This part clamps a 0.4 mm blade flat on a 45° seat and carries it to one of four depths, 1.3 mm apart along the slope. On the seat, x runs from the blade's rear edge and y up the slope from the board's face. At the 4-ply depth the blade covers x 0 to 9 and y -2.5 to 22.5, with a 2.6 mm hole at (3, 12.5). A fixed M4 stud with a thumb nut stands at (6, 27.5), a side guide at x = -5, and a stop with 2.5 mm flats at (6, 37.6). Cutting pushes the blade toward the guide with 40 N. Nearby clamp bars allow no more than x = 13 below y = 16. Blades are changed by hand and must not go in the wrong way round; 120 a year.

One nut has to press a very thin blade flat, though it stands beyond the blade's end. The cartridge is therefore a bridge. It touches the blade at y 8 to 15 and the seat at a small pad above y = 35; between them it stays 0.1 mm clear. With the stud at 27.5, about 35% of the nut's force reaches the blade.

The recess is 9.05 mm wide, and its floor lies 0.4 mm above the seat where it grips. A pressed 2.5 mm pin, off the blade's centre, lets it seat one way only. A 4 mm magnet keeps the blade in the cartridge when both come off.

The stud's slot allows 4.1 mm of travel, just over three steps of 1.3. A 3 mm wide nose meets the stop, and the left edge runs 0.05 mm from the guide, which takes the 40 N. The front is cut back to x = 13 for the clamp bars, and widens again in a flare with its corners at y 19.9 and 23.9. A flare from y 16 would miss their limit: at the 4-ply depth its 3 mm radius would stand up to 0.27 mm past x = 13 just below y = 16, and at the deepest, two steps or 2.6 mm further down, the flare would stand up to 2.6 mm past it. The radius begins 1.24 mm below its corner, so at the deepest step it starts at 19.9 - 1.24 - 2.6 = 16.06, just above the limit. It is milled from 6061-T6.

The part in CadQuery (millimetres):

```python
"""Blade cartridge."""

import cadquery as cq

PIN_PRESS = 0.02
NOSE_W = 26
BLADE_W, BLADE_T, BLADE_Y, BLADE_PIN, BLADE_PIN_D = 9, 0.4, (-2.5, 22.5), (3, 12.5), 2.5  # the pin is off centre: a blade seats one way only
BLADE_GRIP, BLADE_PLAY, BLADE_LAND, PAD_Y = 0.1, 0.05, 15, 35  # the cartridge is a bridge from the blade's front to a pad behind the stud
BLADE_MAGNET, BLADE_MAGNET_AT = (4, 2), (4.5, 18.5)  # the blade comes away with its cartridge
STRIP_X = (-20, -5)
CARTRIDGE_X, CARTRIDGE_Y, CARTRIDGE_T, STUD_AT = (STRIP_X[1] + BLADE_PLAY, 17), (8, 33.3), 4, (6, 27.5)
STEP_Y = 37.6
STEP_RISE = 1.3


def block(xs, ys, zs):
    return (
        cq.Workplane("XY")
        .box(xs[1] - xs[0], ys[1] - ys[0], zs[1] - zs[0], centered=False)
        .translate((xs[0], ys[0], zs[0]))
    )


CARTRIDGE_TOP = BLADE_GRIP + CARTRIDGE_T

(left, right), (low, top), x, recess = CARTRIDGE_X, CARTRIDGE_Y, STUD_AT[0], (0, BLADE_W + BLADE_PLAY)
front = [(left, low), (NOSE_W / 2, low), (NOSE_W / 2, 19.9), (right, 23.9)]  # it widens above the clamp bars, at the deepest step too
tail = [(right, top), (x + 1.5, top), (x + 1.5, STEP_Y), (x - 1.5, STEP_Y), (x - 1.5, top), (left, top)]  # the nose meets the stop

cartridge = (
    cq.Workplane("XY")
    .polyline(front + tail)
    .close()
    .extrude(CARTRIDGE_TOP)
    .edges(cq.selectors.NearestToPointSelector((NOSE_W / 2, 19.9, CARTRIDGE_TOP / 2)))
    .fillet(3)
    .edges("|Z")
    .edges(cq.selectors.BoxSelector((x - 2, top - 1, 0), (x + 2, top + 1, CARTRIDGE_TOP)))
    .fillet(1.6)
    .edges("|Z")
    .edges(">Y")
    .fillet(1.4)
)

cartridge = (
    cartridge
    .cut(block(CARTRIDGE_X, (low, PAD_Y), (0, BLADE_GRIP)))
    .cut(block(recess, (low - 5, BLADE_Y[1]), (0, BLADE_T)).edges("|Z").fillet(1.6))
    .cut(block(recess, (BLADE_LAND, BLADE_Y[1]), (0, BLADE_T + BLADE_GRIP)).edges("|Z").fillet(1.6))
)

pin = cq.Workplane("XY").center(*BLADE_PIN).circle((BLADE_PIN_D - PIN_PRESS) / 2).extrude(CARTRIDGE_TOP)
magnet = (
    cq.Workplane("XY", origin=(*BLADE_MAGNET_AT, BLADE_T + BLADE_GRIP))
    .circle((BLADE_MAGNET[0] + 0.1) / 2)
    .extrude(BLADE_MAGNET[1])
)
stud = (
    cq.Workplane("XY")
    .center(x, STUD_AT[1] + STEP_RISE / 2)
    .slot2D(3 * STEP_RISE + 4.2, 4.2, 90)
    .extrude(CARTRIDGE_TOP)
)

result = cartridge.cut(pin).cut(magnet).cut(stud)
```
